- Left thigh of a small walking robot. Datum: knee axis, x outward, y back, z up.
- The knee servo enters from below: flanges at x ±17, faces at y ±20.1, end at z 48.1. Its raised covers stand out to x ±20.5, within y ±13.5 and up to z 42. M2.5 flange holes at y ±17.3, z 18 and 40. Cable plugs front and rear at z 30.
- The shin's cheeks turn outside, from x ±23.6, with a 14.5 mm radius about the axis.
- The hip frame's flat underside is at z 82, centred on x 15. Two lips hang from it to z 75.3, inner faces at y −19 and 2, each with M2 holes at x 4, 15 and 26, z 78.5.
- A 50 × 20 mm fuse board goes on the back, centred on x 9, z 62, M2 holes 35 mm apart. A plug reaches 10.5 mm under it.
- Hip and knee each give 6 N m at stall.
- Two a year, used indoors.

This piece must step 15 mm sideways between knee and hip while it houses a servo. A hollow resin print does both, and its windows drain the resin.

Two 3 mm cheeks hold the servo with eight screws, each 20.5 mm from its pattern's centre: 6 / (8 × 0.0205) = 37 N per screw. The sides stay straight to 22 mm above the axis, past the shin's 14.5 mm cheeks, and then the outer side flares toward the hip. A 3 mm bulkhead, with a window in it, ends the servo's bay.

On top a tenon, 33 × 20.9 × 7 mm, fits between the hip frame's lips. Across its depth 6 N m makes 287 N, or 96 N on each of three screws. Their nuts drop into slots from above, which the hip frame then covers.

The front has a 24 × 18 mm window for the knee's plug. Behind, two posts carry the fuse board, over an opening for its plug.

The part in CadQuery (millimetres):

```python
"""Left thigh. A slanted box from the hip cradle to the knee servo; the origin is on the knee axis, +x outward."""

import math
import cadquery as cq

KNEE_Z = 178
HIP_Z = 326
KNEE_INSET = 15
WALL = 3
FIT = 0.1  # each side, between a fork and the faces that it is screwed to
ROOM = 0.3  # each side, round a servo's raised covers
LEAD_IN = 0.5
CLEAR = {2: 2.2, 2.5: 2.7}
PAN_HEAD = {2.5: (5, 2.1)}  # ISO 7045: across, high
NUT = {2: (4, 1.6)}  # ISO 4032: across flats, high
NUT_PLAY = 0.1


class MX64:
    """A Robotis Dynamixel: the output axis is z with the horn on +z, and the case reaches toward -y.

    Case and hole patterns have their nominal sizes; covers and sockets are estimates.
    """

    width = 40.2
    length = 61.1
    nose = 13  # axis to the near end
    flange = 17  # middle to the screw flanges
    cover = 20.5  # middle to the raised covers
    cover_half = 13.5
    cover_end = -42
    row_x = 17.3
    rows = (4, -18, -40)
    socket_y = -30
    tail = length - nose
    grip = flange + FIT  # middle to the inner face of a cheek on the flanges


PIN_PITCH = 2.5
PLUG_T = 4.8
PLUG_L = 9
PLUG_KEY = 0.6
SOCKET_WALL = 0.6
HIP_DROP = 66  # axis to the underside
TENON_HALF, TENON_H, TENON_FRONT, TENON_REAR, TENON_PITCH, TENON_NUT, TENON_PLAY = 16.5, 7, -19, 2, 11, 2.5, 0.05
THIGH_LOW, THIGH_CREASE, THIGH_TOP_HALF, THIGH_FLARE = 10, 45, 26.5, ((20.1, 22), (28, 48))
THIGH_TOP = HIP_Z - KNEE_Z - HIP_DROP - TENON_H
THIGH_FRONT, THIGH_TOP_FRONT, THIGH_TOP_REAR, THIGH_WALL = -23.5, -21, 15, 4
THIGH_WINDOW, KNEE_WINDOW = ((-2, 53), (16, 53), (22, 67), (3, 67)), (24, 18)
THIGH_SIDE_WINDOW = (-3, 61, 18, 13)
HUB_AT = (9, 62)
HUB_STAND = 2.5
HUB_NUT = 2
HUB_SCREW_X = 17.5
HUB_SOCKET = (-5, 0)
SEAM = 1
POCKET_CORNER = 2
TENON_POCKET = (KNEE_INSET, -8.5, 27, 9)
BULKHEAD_WINDOW = (0, -2, 20, 24)


def plug_width(pins):
    return (pins - 1) * PIN_PITCH + PLUG_T


def slab(x0, x1, y0, y1, z0, z1):
    return cq.Workplane("XY", origin=(x0, y0, z0)).box(x1 - x0, y1 - y0, z1 - z0, centered=False)


def pocket(z, window, depth):
    """A pocket with round corners, cut upward from z."""
    x, y, width, length = window
    return cq.Workplane("XY", origin=(x, y, z)).rect(width, length).extrude(depth).edges("|Z").fillet(POCKET_CORNER)


half, rear, bulkhead = MX64.grip + WALL, MX64.width / 2, MX64.tail + ROOM
outer, inner = (KNEE_INSET + THIGH_TOP_HALF, THIGH_TOP), (KNEE_INSET - THIGH_TOP_HALF, THIGH_TOP)

thigh = (
    cq.Workplane("XZ", origin=(0, -THIGH_FRONT, 0))
    .moveTo(*outer)
    .lineTo(*inner)
    .lineTo(-half, THIGH_CREASE)
    .lineTo(-half, THIGH_LOW)
    .lineTo(half, THIGH_LOW)
    .lineTo(*THIGH_FLARE[0])
    .threePointArc(THIGH_FLARE[1], outer)
    .close()
    .extrude(-2 * THIGH_FRONT)
)
side = (
    cq.Workplane("YZ", origin=(-2 * THIGH_TOP_HALF, 0, 0))
    .polyline([(THIGH_FRONT, THIGH_LOW), (rear, THIGH_LOW), (rear, bulkhead + WALL), (THIGH_TOP_REAR, THIGH_TOP),
               (THIGH_TOP_FRONT, THIGH_TOP), (THIGH_FRONT, THIGH_CREASE)])
    .close()
    .extrude(4 * THIGH_TOP_HALF)
)
thigh = thigh.intersect(side)
thigh = thigh.cut(slab(-MX64.grip, MX64.grip, -rear - ROOM, rear, THIGH_LOW, bulkhead))
thigh = (
    thigh.edges("|Y")
    .edges(cq.selectors.BoxSelector((FIT - half, THIGH_FRONT, THIGH_LOW - 1), (half - FIT, -THIGH_FRONT, THIGH_LOW + 1)))
    .chamfer(LEAD_IN)
)

# room for the servo's raised covers
cover_x, cover_y = MX64.cover + ROOM + THIGH_LOW, MX64.cover_half + ROOM
thigh = thigh.cut(slab(-cover_x, cover_x, -cover_y, cover_y, -THIGH_LOW, ROOM - MX64.cover_end))

sections = []
for z, x0, x1, y0, y1 in ((bulkhead + WALL, THIGH_WALL + 1 - half, THIGH_FLARE[1][0] - WALL, THIGH_FRONT + THIGH_WALL, rear - THIGH_WALL),
                          (THIGH_TOP - WALL, inner[0] + WALL, outer[0] - 2 * WALL, THIGH_TOP_FRONT + WALL, THIGH_TOP_REAR - WALL)):
    corners = [cq.Vector(x, y, z) for x, y in ((x0, y0), (x1, y0), (x1, y1), (x0, y1))]
    sections.append(cq.Wire.makePolygon(corners, close=True))
thigh = thigh.cut(cq.Workplane(obj=cq.Solid.makeLoft(sections, True)))

window = (
    cq.Workplane("XZ", origin=(0, -THIGH_FRONT, 0))
    .polyline(THIGH_WINDOW)
    .close()
    .extrude(-2 * THIGH_FRONT)
    .edges("|Y")
    .fillet(WALL / 2)
)
knee_window = (
    cq.Workplane("XZ", origin=(0, 0, -MX64.socket_y))
    .rect(*KNEE_WINDOW)
    .extrude(-THIGH_FRONT)
    .edges("|Y")
    .fillet(WALL / 2)
)
side_window = (
    cq.Workplane("YZ", origin=(-2 * THIGH_TOP_HALF, *THIGH_SIDE_WINDOW[:2]))
    .rect(*THIGH_SIDE_WINDOW[2:])
    .extrude(4 * THIGH_TOP_HALF)
    .edges("|X")
    .fillet(WALL / 2)
)
thigh = thigh.cut(window).cut(knee_window).cut(side_window)

thigh = thigh.union(slab(KNEE_INSET - TENON_HALF, KNEE_INSET + TENON_HALF, TENON_FRONT + TENON_PLAY, TENON_REAR - TENON_PLAY,
                         THIGH_TOP, THIGH_TOP + TENON_H))
thigh = thigh.cut(pocket(THIGH_TOP, TENON_POCKET, TENON_H))
thigh = thigh.cut(pocket(bulkhead, BULKHEAD_WINDOW, WALL))

# screws of the tenon, with slots that take a nut edgeways, open at the top
screw_z = THIGH_TOP + TENON_H / 2
screw_depth = TENON_PLAY + TENON_NUT + WALL + LEAD_IN
for y, depth in ((TENON_REAR, screw_depth), (TENON_FRONT, -screw_depth)):
    thigh = thigh.cut(
        cq.Workplane("XZ", origin=(KNEE_INSET, y, screw_z))
        .rarray(TENON_PITCH, 1, 3, 1)
        .circle(CLEAR[2] / 2)
        .extrude(depth)
    )
flats, nut_high = NUT[2]
slot_half, slot_t = (flats + NUT_PLAY) / 2, nut_high + NUT_PLAY
slot_z = screw_z - flats / math.sqrt(3) - NUT_PLAY
for y in (TENON_REAR - TENON_PLAY - TENON_NUT - slot_t, TENON_FRONT + TENON_PLAY + TENON_NUT):
    for i in (1, 0, -1):
        x = KNEE_INSET + i * TENON_PITCH
        thigh = thigh.cut(slab(x - slot_half, x + slot_half, y, y + slot_t, slot_z, slot_z + TENON_H))

# screws of the knee servo, through both cheeks
KNEE_HOLES = [(s * MX64.row_x, -y) for y in MX64.rows[1:] for s in (1, -1)]
thigh = thigh.cut(
    cq.Workplane("YZ", origin=(-half, 0, 0))
    .pushPoints(KNEE_HOLES)
    .circle(CLEAR[2.5] / 2)
    .extrude(2 * half)
)
head, row = PAN_HEAD[2.5][0] / 2 + ROOM, -MX64.rows[2]
thigh = thigh.cut(slab(half, half + THIGH_LOW, -MX64.row_x - head, rear, row - head, row + head))  # room for the screw heads in the flare

# the underside of the leg hub, the fuse board that lies along the sloping back of the thigh; its +x is outward
X = cq.Vector(1, 0, 0)
low, high = cq.Vector(0, rear, bulkhead + WALL), cq.Vector(0, THIGH_TOP_REAR, THIGH_TOP)
out = (high - low).cross(X).normalized()
hub_origin = low + (high - low) * ((HUB_AT[1] - low.z) / (high.z - low.z)) + X * HUB_AT[0] + out * HUB_STAND
hub = cq.Workplane(cq.Plane(hub_origin, X, out))

thigh = thigh.union(hub.rarray(2 * HUB_SCREW_X, 1, 2, 1).circle(WALL).extrude(-(HUB_STAND + SEAM)))
thigh = thigh.cut(hub.rarray(2 * HUB_SCREW_X, 1, 2, 1).circle(CLEAR[2] / 2).extrude(-(HUB_STAND + HUB_NUT)))
thigh = thigh.cut(
    hub.transformed(offset=(0, 0, -(HUB_STAND + HUB_NUT)), rotate=(0, 0, 90))
    .rarray(1, 2 * HUB_SCREW_X, 1, 2)
    .polygon(6, 2 * (flats + NUT_PLAY) / math.sqrt(3))
    .extrude(-WALL)
)
thigh = thigh.cut(
    hub.center(*HUB_SOCKET)
    .rect(plug_width(3) + 2 * (SOCKET_WALL + ROOM), PLUG_T + 2 * (PLUG_KEY + SOCKET_WALL + ROOM))
    .extrude(-PLUG_L)
)

result = thigh
```
